- Covers the upright seam where two plastic half shells meet at the front of a robot's neck, and the gap at the neck's foot.
- Datum: the body's top front edge, where the neck's front begins; heights are vertical.
- The neck's front is flat, 148 mm wide, leans back 19.6° and ends 215 mm up in a rounded brow. The seam is 1 mm wide.
- Below the datum the body's front drops at 3° from upright. The shells stop 1.3 mm above the body, and rain must not be led into that gap.
- A microphone (thread M16, rim 22 mm) sits 36 mm up and a speaker (thread M30, rim 38 mm) 103 mm up. Both are held by nuts behind the neck's spine. Round each thread a 5 mm long spacer stands between the spine and what the rim clamps; the shells, 3 mm thick, are cut out round the spacers.
- Visible, within reach of hands, in sun and rain.
- 100 a year.

Speaker and microphone already clamp whatever lies under their rims, so the strip needs no screws of its own. Two holes, 30.5 and 16.5 mm, let their threads through, and the rims cover the edges.

It is 2 mm sheet of 5052-H32, 74 mm wide, cut by laser. It lies flat on the neck's front and stops 2 mm below the brow, where the shells begin to round off.

One bend of 16.6°, from the neck's lean to the body's 3°, lies 6 mm below the body's top edge. From there the strip runs on down to 44 mm below that edge, about 2 mm clear of the body. Water coming down the strip therefore drips off past the gap at the neck's foot. The strip covers only the middle 74 of the front's 148 mm, though: on 37 mm at each side water drips from the shells right at the open gap, and wind can blow it in. The strip must therefore become as wide as the front, 148 mm, with FRONT_STRIP_HALF at 74 instead of 37; the shells still slide in behind it.

Hands reach the edges, so the piece is tumbled before powder coating. The shells can slide in behind it from both sides after it is clamped.

The part in OpenSCAD (millimetres):

```openscad
// Neck strip, in the robot's place: x forward, y to its left, z up, origin on the
// floor under the drive axle. The brief's datum lies at about x = -143, z = 505.

$fn = 96;

HUMP_Z = 505;
HUMP_DRAFT = 3;
NECK_BROW = [-219, 720];
NECK_LEAN = 19.6;
FRONT_STRIP_HALF = 37;
FRONT_STRIP_T = 2;
FRONT_STRIP_FOOT = 461;
SPEAKER_Z = 608;
MIKE_Z = 541;
SPEAKER_THREAD = 30;
MIKE_THREAD = 16;
BEND_R = 2.5;  // inside radius of the fold

function rising(angle) = [cos(angle), sin(angle)];

function arc(centre, r, from, to, steps = 12) =
    [for (i = [0 : steps]) centre + r * rising(from + (to - from) * i / steps)];

// A point [x, z] on the neck's front, moved out along its normal.
function neck_front(z, out = 0) =
    [NECK_BROW[0] + (NECK_BROW[1] - z) * tan(NECK_LEAN), z] + out * rising(NECK_LEAN);

h = FRONT_STRIP_T / 2;
top = neck_front(NECK_BROW[1] - 2, h);
knee = neck_front(HUMP_Z - 6, h);
foot = [knee[0] + (knee[1] - FRONT_STRIP_FOOT) * tan(HUMP_DRAFT), FRONT_STRIP_FOOT];

// The section of the sheet, whose middle follows top, knee and foot.
module folded() {
    bend = knee - (BEND_R + h) / cos((NECK_LEAN - HUMP_DRAFT) / 2)
                  * rising((NECK_LEAN + HUMP_DRAFT) / 2);
    polygon(concat(
        [top + h * rising(NECK_LEAN)],
        arc(bend, BEND_R + FRONT_STRIP_T, NECK_LEAN, HUMP_DRAFT),
        [foot + h * rising(HUMP_DRAFT), foot - h * rising(HUMP_DRAFT)],
        arc(bend, BEND_R, HUMP_DRAFT, NECK_LEAN),
        [top - h * rising(NECK_LEAN)]
    ));
}

module neck_hole(z, d, depth) {
    at = neck_front(z, -1);
    translate([at[0], 0, at[1]])
        rotate([0, 90 - NECK_LEAN, 0])
            cylinder(d = d, h = depth);
}

difference() {
    rotate([90, 0, 0])
        linear_extrude(height = 2 * FRONT_STRIP_HALF, center = true)
            folded();

    // speaker and microphone hold the strip; the shells slide in behind it
    for (hole = [[SPEAKER_Z, SPEAKER_THREAD], [MIKE_Z, MIKE_THREAD]])
        neck_hole(hole[0], hole[1] + 0.5, 5);
}
```
